This plate holds a 300 mm wafer on its film frame, tape down, over a UV window. Positions are from the wafer's axis.
- Frame: 380 mm over flats, 350 mm bore; it stops on 3 mm pins 171.9 mm forward, 86 mm either side.
- Window: 312 x 3 mm disc, top 3 mm under the tape. Its 1.5 mm rim ring is squeezed 0.3 mm, the gasket above it to 0.7 mm.
- Clamp plate below: M3 threads 106 mm forward and back, 123.5 mm either side.
- Nitrogen, up to 7 l/min, rises from a hole 168.5 mm forward, must pass under the tape and escape without lifting the wafer (18 Pa).
- A fixed 3 mm pin, 205 mm forward and 73 mm left, allows one way round only. A switch plunger 199 mm forward, 66 mm left, must be pressed.
- It lifts out through an opening reaching 213 mm forward, 196 mm back, 207.5 mm sideways.
- Wiped with isopropanol. 40 a year.

Frame, window and gas meet in one 6 mm plate, milled from both sides in 6061 and anodised. It measures 382 x 394 mm, so the 380 mm frame lies fully on it. The 301 mm aperture bares the whole wafer.

The window's seat is cut from below: 314.4 mm wide for disc and squeezed ring, and 3.7 mm deep for disc and gasket. Its mouth is flared at 30 degrees, because the plate is pushed over the ring.

A pocket 24 mm wide and 4.7 mm deep leads nitrogen over the disc's rim, through a gap 1.7 mm high. Two grooves, 19 x 1.5 mm, let it out at the sides. They run 7 mm past the frame, which therefore cannot close them.

Counterbores of 3.2 mm sink the M3 heads below the tape. In front, a fork with a 3.4 mm slot straddles the fixed pin, and its wider tine presses the switch. Two spare 3 mm pin holes lie near the front.

The part in OpenSCAD (millimetres):

```openscad
// Work plate.

$fn = 96;

PRESS = 0.02;
WORK_L = 382;
WORK_W = 394;
WORK_T = 6;
APERTURE = 301;
GROOVE_W = 19;
GROOVE_DEEP = 1.5;
FORK_Y = -70;
FORK_W = 19.5;
FORK_L = 17;
FORK_SLOT_Y = -73;
FORK_SLOT = 3.4;
FORK_ROOT = 2;
PIN_D = 3;
FRAME_NOTCH = 170.4;
FRAME_PIN_Y = 86;  // 300 mm film frame, SEMI G74: one pin in its V notch at 86, the other on the ledge that begins at 76.2, both 170.4 from its middle
FRAME_PIN_X = FRAME_NOTCH + PIN_D / 2;
SPARE_PIN_X = 169.5;
SPARE_PIN_Y = [-63.5, 60.4];  // spaced as the notches of a 200 mm film frame
WINDOW_SCREW_X = 106;
WINDOW_SCREW_Y = 123.5;
WINDOW_SCREW_Z = WORK_T - 3.2;  // under the screw heads
DUCT_X = 164;  // under the work plate: leads nitrogen over the window's rim to the tape
DUCT_L = 40;
DUCT_W = 24;
DUCT_DEEP = 4.7;
DUCT_ROUND = 4;
WINDOW_T = 3;
WINDOW_SEAT = 314.4;
GASKET_SET = 0.7;
RING_LEAD = 1;
SEAT_LEAD_ANGLE = 30;  // at the mouth of the seat, which is then pushed over the ring
SEAT_LEAD = RING_LEAD * tan(SEAT_LEAD_ANGLE);
CLEAR = 3.4;  // M3
COUNTERBORE = 6.5;  // M3
SIDES = [1, -1];

ROUND = 360;  // facets of the aperture and the seat
eps = 0.01;

module outline() {
    difference() {
        offset(r = -FORK_ROOT) offset(delta = FORK_ROOT) {
            square([WORK_L, WORK_W], center = true);
            translate([WORK_L / 2, FORK_Y])
                square([2 * FORK_L, FORK_W], center = true);
        }
        translate([WORK_L / 2 + FORK_L, FORK_SLOT_Y])
            hull()
                for (x = SIDES)
                    translate([x * (FORK_L - FORK_SLOT / 2), 0])
                        circle(d = FORK_SLOT);
        circle(d = APERTURE, $fn = ROUND);
        for (y = SIDES)
            translate([FRAME_PIN_X, y * FRAME_PIN_Y])
                circle(d = PIN_D - PRESS);
        for (y = SPARE_PIN_Y)
            translate([SPARE_PIN_X, y])
                circle(d = PIN_D - PRESS);
    }
}

module groove() {
    translate([-GROOVE_W / 2, -WORK_W / 2 - eps, WORK_T - GROOVE_DEEP])
        cube([GROOVE_W, WORK_W + 2 * eps, GROOVE_DEEP + eps]);
}

module window_seat() {
    r = WINDOW_SEAT / 2;
    rotate_extrude($fn = ROUND)
        polygon([
            [0, -eps],
            [r + SEAT_LEAD * (1 + eps / RING_LEAD), -eps],
            [r, RING_LEAD],
            [r, WINDOW_T + GASKET_SET],
            [0, WINDOW_T + GASKET_SET]
        ]);
}

module duct() {
    translate([DUCT_X, 0, -eps])
        linear_extrude(DUCT_DEEP + eps)
            offset(r = DUCT_ROUND)
                square([DUCT_L - 2 * DUCT_ROUND, DUCT_W - 2 * DUCT_ROUND], center = true);
}

module window_screws() {
    for (x = SIDES, y = SIDES)
        translate([x * WINDOW_SCREW_X, y * WINDOW_SCREW_Y, 0]) {
            translate([0, 0, -eps])
                cylinder(d = CLEAR, h = WINDOW_SCREW_Z + 2 * eps);
            translate([0, 0, WINDOW_SCREW_Z])
                cylinder(d = COUNTERBORE, h = WORK_T - WINDOW_SCREW_Z + eps);
        }
}

difference() {
    linear_extrude(WORK_T) outline();
    groove();
    window_seat();
    duct();
    window_screws();
}
```
